The shin pad of a gait trainer slides forward out of a socket to let the user in, and locks at three depths. This arm carries the pad. Sizes are from the lock pin's upright axis, at the middle depth.

- The socket has a plastic liner with a 19.4 mm square bore. It reaches from 27 mm ahead of the pin to 58 mm behind it.
- The lock pin is 8 mm. The depths are 18 mm apart.
- The pad is held by two level steel plates, one above and one below the arm, 19 mm apart. They lie from 82 to 244 mm ahead and from 142 to 250 mm to the side.
- A lean of 300 N downward acts 182 mm ahead and 196 mm to the side.
- The pad must not twist, and the pin must not carry that twist.
- It must not be possible to push the arm far beyond its deepest setting.
- Left and right legs take the same arm; 200 a year.

The liner's square bore can hold the arm against twisting, so the arm is 19 mm square tube with a 2 mm wall and 0.2 mm of play on each side. A round bar would leave the twist to the pin.

One bend turns it from the socket to the pad. The tube fits straight between the two plates and is welded to both. The centre-line radius is 60 mm, about three times the tube's width, which keeps the walls from folding. The bend also stops the arm at the socket's mouth.

Three 9.4 mm holes, 18 mm apart, set the depth. With the pad furthest out, one of them lies outside the socket. There 300 N × 164 mm = 49 N m bends the weakened section to about 150 MPa, with some 50 MPa of twist on top. S355 bears about twice that.

The holes are this wide to keep the twist off the pin. The play in the bore lets the arm turn 2°, which moves the holes' edges 0.35 mm across, and a tube only 0.1 mm under size needs 0.44 mm. In 8.6 mm holes the pin would have 0.3 mm there and a few hundredths more in the socket; in these it has 0.7 mm. In return the arm can slide 0.7 mm forward and back on the pin, which is little beside depths 18 mm apart.

The arm is alike above and below, so it is turned over for the other leg.

The model, in CadQuery:

```python
"""Pad arm. Its bend stops it in the socket.

The front is -x; at the middle depth the lock pin's axis stands at x = -78, y = -43.76.
"""

import cadquery as cq

T48 = 4.76
TUBE_WALL = 2
TUBE_R = 4
LEG_Y = 310
SHANK_OUT = 24
PAD_ARM = 19
PAD_Y = 70 - LEG_Y
PAD_SOCKET = 30
PAD_PIN_X = -78
PAD_DEPTHS = (-18, 0, 18)
PAD_ARM_Y, PAD_ARM_R = -SHANK_OUT - T48 - PAD_SOCKET / 2, 60
PAD_ARM_LINE = [(-25, PAD_ARM_Y), (-180, PAD_ARM_Y), (-180, PAD_Y - 52)]
LOCK_PIN_D = 8

start, corner, end = PAD_ARM_LINE
path = (
    cq.Workplane("XY")
    .moveTo(*start)
    .lineTo(corner[0] + PAD_ARM_R, corner[1])
    .tangentArcPoint((-PAD_ARM_R, -PAD_ARM_R), relative=True)
    .lineTo(*end)
    .wire()
    .val()
)


def bar(radius):
    """The arm's bent bar with this corner radius; a smaller radius gives the tube's bore."""
    flat = PAD_ARM - 2 * TUBE_R
    return cq.Workplane("YZ", origin=(*start, 0)).rect(flat, flat).offset2D(radius).sweep(path)


pin_holes = (
    cq.Workplane("XY")
    .pushPoints([(PAD_PIN_X - depth, PAD_ARM_Y) for depth in PAD_DEPTHS])
    .circle((LOCK_PIN_D + 1.4) / 2)  # wide enough that the arm's roll in the liner doesn't reach the pin
    .extrude(PAD_ARM, both=True)
)

result = bar(TUBE_R).cut(bar(TUBE_R - TUBE_WALL)).cut(pin_holes)
```
